This is the inboard side of a derailleur's cage. It pushes the chain outward onto a larger ring.

Datum: the rear rivet's centre on the mounting flange; x forward, y inboard, z up.

- Flange face at y = 0, on the chain's side. Two 3 mm rivets, at x = 0 and 15, set flush on the inboard face.
- Tail: an M4 countersunk screw at x = −62.5, z = −41.6, through a tab whose face is at y = 1.
- Chain 7.3 mm wide; 60 N inboard at x = 4, z = −25.
- Rings of 26, 36 and 46 teeth. This side passes over the ring below the one being shifted to, whose radius is 20 mm less.
- A spring's wire presses outward on the inboard face with 180 N, near x = 17, z = −8.
- Before fitting, a link 4 mm wide rests with about 60 N on an edge at x = −2, z = 9.
- Grit, rain, constant rubbing; 20,000 a year.

A flat plate would rub the chain over its whole height and give it no lift. This one is pressed into two long bulges with a hollow between them. The lower bulge, about 2 mm high, presses the chain against the next ring. The upper one rises to 2.8 mm at a pip, which helps it over the teeth. All the slopes are gentle and open toward the press, so one stroke can form them in 1.5 mm steel.

The next ring down has a 20 mm smaller radius, so the plate can reach well below the large ring's teeth to catch the chain.

The flat tab above is 25 mm wide. The chain pulls it away from the flange, so it bends most at the rivets. There 60 N with a lever of 25 mm bends it to 60 × 25 / ((25 − 2 × 4.4) × 1.5² / 6) = 247 MPa, with the countersinks' full width taken off and no help from the spring. Its steel, S355, yields at 355 MPa. Its high rear corner is the rest for the link.

The plate is case hardened below the tab, where the chain rubs, then nickel and chrome plated. The rivet holes are countersunk on the inboard face.

CAD program (CadQuery, mm):

```python
"""Inner plate. The brief's datum is at (1, 15, 4.7) here; the axes point the same way."""

import math

import cadquery as cq

FOOT = cq.Vector(0, 6, 18.7)  # lower outer pivot
SPAN = cq.Vector(0, 16.5, -14)  # from the outer to the inner pivots
LOWER = FOOT + SPAN
STAKE_D = 4.4
SHEET = 1.5
CAGE_W = 16
BRIDGE_Z = 13.5
FLANGE_Y = 15
LAP_RIVETS = [(1, LOWER.z), (16, LOWER.z)]
LAP_HOLE = 3.1
EYE = (-61.5, -36.9)
EYE_R = 5.6
TAIL_HOLE = 4.5
TAIL_SINK = 5.6
INNER_TAB = [(-4.3, -4.3, 4), (-4.3, BRIDGE_Z, 1.5), (3, BRIDGE_Z, 5), (20.8, 10, 3), (20.8, -4.3, 4)]
INNER_TOP = [(-54, -27.2), (-45.5, -21.6), (-37, -16.4), (-28.5, -12), (-19.5, -8.2), (-13, -5.9), (-7, -4.7)]
INNER_RIM = [(27.5, -4.3), (34.5, -6.7), (37.2, -12), (35, -17.3), (31.7, -22), (27, -26), (19, -27.8), (10, -27.5), (1, -27.1),
             (-8, -28.6), (-19.5, -32.1), (-41.5, -37.3), (-51, -39.7)]
RELIEF_LOW, RELIEF_HIGH = -48, 0
RELIEF = [  # x, then (z, height toward the chain) of the inner plate's lower rim, lower bulge, hollow (two), upper bulge and upper rim
    (-55.5, (-43, 0), (-39, 0), (-36, 0), (-34.5, 0), (-32, 0), (-25, 0)),
    (-51, (-42, -0.2), (-37.5, 1.3), (-35, 0.9), (-33.5, 0.9), (-31, 1.3), (-26.5, 0.2)),
    (-45, (-40.5, -0.4), (-36, 1.8), (-33, 1), (-31, 1), (-27.5, 1.8), (-23, 0.2)),
    (-37, (-39, -0.5), (-34, 2), (-30, 0.9), (-26.5, 0.9), (-22.5, 2.2), (-17.5, 0.2)),
    (-29, (-37.5, -0.5), (-32, 2.1), (-27.5, 0.8), (-23, 0.8), (-18.5, 2.4), (-13, 0.2)),
    (-21, (-35, -0.5), (-29.5, 2.1), (-25, 0.7), (-19.5, 0.7), (-14.5, 2.5), (-9, 0.2)),
    (-13, (-32, -0.5), (-26.5, 2.1), (-22.5, 0.6), (-16.5, 0.6), (-11.5, 2.5), (-6, 0.2)),
    (-5, (-30, -0.5), (-24.5, 2.1), (-20.5, 0.6), (-16.5, 0.6), (-12, 2.5), (-6.5, 0.2)),
    (3, (-29, -0.5), (-23.5, 2.1), (-19.5, 0.6), (-17, 0.6), (-12.5, 2.1), (-7, 0.2)),
    (9, (-30, 1), (-24, 2.1), (-20, 0.6), (-16, 0.6), (-10.5, 2.8), (-5, 0.2)),  # the pip that lifts the chain onto the large ring
    (16, (-30, 1.4), (-24.5, 2.1), (-20, 0.9), (-13.5, 0), (-8.5, 1.2), (-4.5, 0.2)),  # the dimple ahead of it
    (24, (-29, 0.2), (-23.5, 1.9), (-20, 1.3), (-14.5, 1.3), (-9.5, 2.1), (-4.5, 0.2)),
    (28, (-28, -0.4), (-22.5, 1.3), (-19, 1.4), (-14.5, 1.6), (-10, 2), (-4.5, 0.2)),
    (31, (-27, -0.8), (-21.5, 0.6), (-18.5, 1.2), (-14.5, 1.6), (-10, 1.7), (-4.5, 0.2)),
    (35, (-26.5, -1), (-21, -0.3), (-18, 0.1), (-14.5, 0.5), (-10, 0.7), (-4.5, 0.1)),
    (38, (-26, -1.2), (-20.5, -1), (-17.5, -0.8), (-14.5, -0.5), (-10, -0.3), (-4.5, 0)),
]


def inner_form(behind, depth):
    """The inner plate before trimming: its pressed face, moved back by behind and given a depth."""
    sections, y = [], CAGE_W + behind
    back = cq.Vector(0, depth, 0)
    for x, *row in RELIEF:
        row = [(RELIEF_LOW, row[0][1]), *row, (RELIEF_HIGH, CAGE_W - FLANGE_Y)]
        steps = [b[0] - a[0] for a, b in zip(row, row[1:])]
        upright = [cq.Vector(0, 0, min(pair)) for pair in zip(steps[:1] + steps, steps + steps[-1:])]
        points = [cq.Vector(x, y - height, z) for z, height in row]
        curve = cq.Edge.makeSpline(points, tangents=upright, parameters=list(range(len(row))), scale=False)
        sections.append(cq.Wire.assembleEdges([
            curve,
            cq.Edge.makeLine(points[-1], points[-1] + back),
            curve.translate(back),
            cq.Edge.makeLine(points[0] + back, points[0]),
        ]))
    (rear, *_, (top, _)), front = RELIEF[0], RELIEF[-1][0]
    # flat at the tail
    tail = cq.Workplane("XY", origin=(-75, y, RELIEF_LOW)).box(rear + 75, depth, top - RELIEF_LOW, centered=False)
    # flat where it lies on the flange
    lap = cq.Workplane("XY", origin=(rear, FLANGE_Y + behind, RELIEF_HIGH)).box(
        front - rear, depth, 20 - RELIEF_HIGH, centered=False
    )
    return cq.Workplane(obj=cq.Solid.makeLoft(sections)).union(tail).union(lap)


def round_into_tab(curve, x, radius):
    """Cuts the curve short and rounds its end into the tab's upright side at x."""
    near, far = 0.9, 1.0
    for _ in range(40):
        along = (near + far) / 2
        tangent = curve.tangentAt(along)
        normal = cq.Vector(-tangent.z, 0, tangent.x) * math.copysign(1, tangent.x)
        centre = curve.positionAt(along) + normal * radius
        if abs(centre.x - x) > radius:
            near = along
        else:
            far = along
    curve = curve.trim(0, curve.paramAt(along))
    start, end = curve.endPoint(), cq.Vector(x, 0, centre.z)
    middle = centre + ((start - centre) + (end - centre)).normalized() * radius
    return curve, cq.Edge.makeThreePointArc(start, middle, end), end


def inner_side(depth):
    """The side view of the inner plate, as a block to trim it with."""
    (left, left_z, left_r), *corners, (right, right_z, right_r) = INNER_TAB
    eye = [
        cq.Vector(EYE[0] + EYE_R * math.cos(math.radians(a)), 0, EYE[1] + EYE_R * math.sin(math.radians(a)))
        for a in (115, 200, 285)
    ]
    top = cq.Edge.makeSpline([eye[0], *[cq.Vector(u, 0, v) for u, v in [*INNER_TOP, (left, left_z)]]])
    rim = cq.Edge.makeSpline([eye[2], *[cq.Vector(u, 0, v) for u, v in [*reversed(INNER_RIM), (right, right_z)]]])
    top, top_arc, tab_start = round_into_tab(top, left, left_r)
    rim, rim_arc, tab_end = round_into_tab(rim, right, right_r)
    tab = [tab_start, *[cq.Vector(u, 0, v) for u, v, _ in corners], tab_end]
    outline = cq.Wire.assembleEdges([
        top,
        top_arc,
        *[cq.Edge.makeLine(a, b) for a, b in zip(tab, tab[1:])],
        rim_arc,
        rim,
        cq.Edge.makeThreePointArc(eye[2], eye[1], eye[0]),
    ])
    side = cq.Workplane("XZ").newObject([outline]).toPending().extrude(-depth)
    for u, v, radius in corners:
        side = side.edges(cq.selectors.NearestToPointSelector((u, depth / 2, v))).fillet(radius)
    return side


plate = inner_form(0, SHEET).intersect(inner_side(30))
plate = (
    plate.copyWorkplane(cq.Workplane("ZX", origin=(0, FLANGE_Y + SHEET, 0)))
    .pushPoints([(z, x) for x, z in LAP_RIVETS])
    .cskHole(LAP_HOLE, STAKE_D, 90, SHEET)
)
plate = (
    plate.copyWorkplane(cq.Workplane("XZ", origin=(0, CAGE_W, 0)))
    .pushPoints([EYE])
    .cskHole(TAIL_HOLE, TAIL_SINK, 90, SHEET)
)

result = plate
```
